When a drone's front arm is folded back, something must catch it and keep it from rattling in a pickup. One design should serve left and right: two a drone, 60,000 a year.

Datum: the side beam's outer face at mid-height, x outboard, y up, z along the folded arm toward the nose. The beam is 60 high and slopes 17.5 degrees to z. It has two tapped M4 holes, at y 15.9, z 16 and at y 26.0, z -16; the right side is the mirror image.

The arm is a 50 mm tube, parallel to z at x 83.8, y -44.3. It swings in from outboard, 5 degrees from above, and is pushed home and pulled out by hand. Stock push-in rubber bumpers, 13 across and 6.5 high for a 4 mm hole, are available. Allow 250 N inward from the shaking arm.

I make it a fork that opens outboard, moulded in PA6-GF30. The jaws have an inner radius of 25.6 round the tube's 25 and are 20 wide and 3.6 thick, with a thin web round the outside to stiffen them. The lips flare 14 degrees to lead the arm in.

A bumper sits in each lip. The tube squeezes each by about 1.7 on the way in and still by 0.5 when home, so it is held without play. How hard a jolt pulls it out again must be tested.

Two ribs run from the ends of a 62 x 44 plate to the back of the fork. The 250 N acts about 13 below the plate's edge, so it also pulls on the two screws, with some 63 N together (250 N x 13 mm / 52 mm), which is light.

The mould opens along the arm. Screw and bumper holes lie across that, so they are drilled afterwards, which saves slides. The beam's slope is mirrored from side to side, so there are four screw holes, and each side uses its own two.

The part in CadQuery (millimetres):

```python
"""Front arm rest."""

from math import cos, radians, tan
import cadquery as cq

X, Y, Z = (1, 0, 0), (0, 1, 0), (0, 0, 1)
BOTH = (1, -1)
CLEAR = {3: 3.4, 4: 4.5, 5: 5.5, 6: 6.6, 8: 8.2}
DRAFT = 1
BEAM_Z, BEAM_SLOPE, BEAM_OUT = 530, 9.5, 190
REST_X, REST_SCREW, REST_W = 165, (20, 16), 20
REST_R, REST_T, REST_LIP, REST_MOUTH, REST_FLARE, REST_WEB = 25.6, 3.6, (-9, 20), 29.6, 14, (5, 3)
BUMPER_STEM, BUMPER_X = 4, 10.5
FOLD_PITCH, FOLD_ROLL = 8, 5
HINGE_AT = (343, 220, 478)
ARM_AZIMUTH = 62.5
FOLD = 180 - ARM_AZIMUTH
TUBE_D = 50
HINGE_PIN = (-14, 44)


def pos(x, y, z=0):
    return cq.Location((x, y, z))


def rot(axis, angle):
    return cq.Location((0, 0, 0), axis, angle)


def point(frame, x=0, y=0, z=0):
    return cq.Vector(*(frame * pos(x, y, z)).toTuple()[0])


def beam_z(x):
    """Height at x of the side beams' axis."""
    return BEAM_Z - x * tan(radians(BEAM_SLOPE))


def arm_frame():
    """On the hinge's mating face: x along the arm, z along the fold pin."""
    return pos(*HINGE_AT) * rot(X, FOLD_ROLL) * rot(Y, -FOLD_PITCH) * rot(Z, ARM_AZIMUTH)


def rest_frame():
    """On the side beam's outer face: x outboard, y up, z along the folded arm."""
    return pos(REST_X, BEAM_OUT, beam_z(REST_X)) * rot(Y, -FOLD_PITCH) * cq.Location(cq.Plane.named("YZ"))


def turned(profile):
    """Revolves (r, z) points about the z axis."""
    return cq.Workplane("XZ").polyline(profile).close().revolve(360, (0, 0, 0), (0, 1, 0))


def rib(a, b, height, t, draft=DRAFT):
    """A drafted wall from a to b in plan, t thick at its tip."""
    a, b = cq.Vector(a.x, a.y, 0), cq.Vector(b.x, b.y, 0)
    length, grow = (b - a).Length, 2 * height * tan(radians(draft))
    return (
        cq.Workplane(cq.Plane((a + b) * 0.5, b - a, cq.Vector(0, 0, 1)))
        .rect(length + grow, t + grow)
        .workplane(offset=height)
        .rect(length, t)
        .loft(ruled=True)
    )


def rest_fork():
    """On the jaws' axis, x out of the fork; it lies 0.6 outboard of the folded arm's axis, so that the tube rests against the fork's back."""
    pin = pos(*HINGE_PIN)
    folded = rest_frame().inverse * arm_frame() * pin * rot(Z, FOLD) * pin.inverse
    start = point(folded)
    along = point(folded, 1) - start
    axis = start - along * (start.z / along.z)
    return cq.Location(axis) * rot(Z, FOLD_ROLL) * pos(REST_R - TUBE_D / 2, 0)


def rest_lip(s):
    return rest_fork() * pos(-1, s * REST_MOUTH) * rot(Z, s * REST_FLARE)


def rest_moulding():
    """The fork in which the folded arm lies; two rubber bumpers press it home, and a web stiffens the jaws."""
    fork, r, t, half, (web, web_t) = rest_fork(), REST_R, REST_T, REST_W / 2, REST_WEB
    back = cq.Workplane("XY").box(50, 100, 50).translate((-25, 0, 0)).rotate((0, 0, 0), Y, -DRAFT)
    jaws = turned(
        [(r, 0), (r + 0.3, half), (r + t, half), (r + t + 0.25, web_t / 2), (r + t + web - 0.1, web_t / 2), (r + t + web, 0)]
    ).intersect(back)
    part = cq.Workplane(obj=jaws.val().moved(fork))
    for s in BOTH:
        part = part.union(rib(*[point(rest_lip(s), x) for x in REST_LIP], half, t))
        part = part.union(rib(cq.Vector(2, s * 29, 0), point(fork * rot(Z, 180 - s * 28), r + 2.4), half, t - 0.6))
    part = part.union(rib(cq.Vector(2, -31, 0), cq.Vector(2, 31, 0), REST_SCREW[1] + 6, t, 0.5))
    tube = turned([(0, 0), (r, 0), (r + 0.3, half), (0, half)])
    part = part.cut(tube.val().moved(fork))
    return part.union(part.mirror("XY"))


def rest_screws():
    """The screws lie along the side beam's upper cell, which slopes against the fork; so each side has its own pair of holes."""
    (above, apart), tilt = REST_SCREW, radians(BEAM_SLOPE + FOLD_PITCH)
    places = [(above / cos(tilt) - side * s * apart * tan(tilt), s * apart) for side in BOTH for s in BOTH]
    return cq.Workplane("YZ", origin=(-1, 0, 0)).pushPoints(places).circle(CLEAR[4] / 2).extrude(6)


def bumper_stem(s):
    stem = cq.Workplane("XZ", origin=(BUMPER_X, 0, 0)).circle(BUMPER_STEM / 2).extrude(BUMPER_STEM, both=True)
    return stem.val().moved(rest_lip(s))


result = rest_moulding().cut(rest_screws())
for s in BOTH:
    result = result.cut(bumper_stem(s))
```
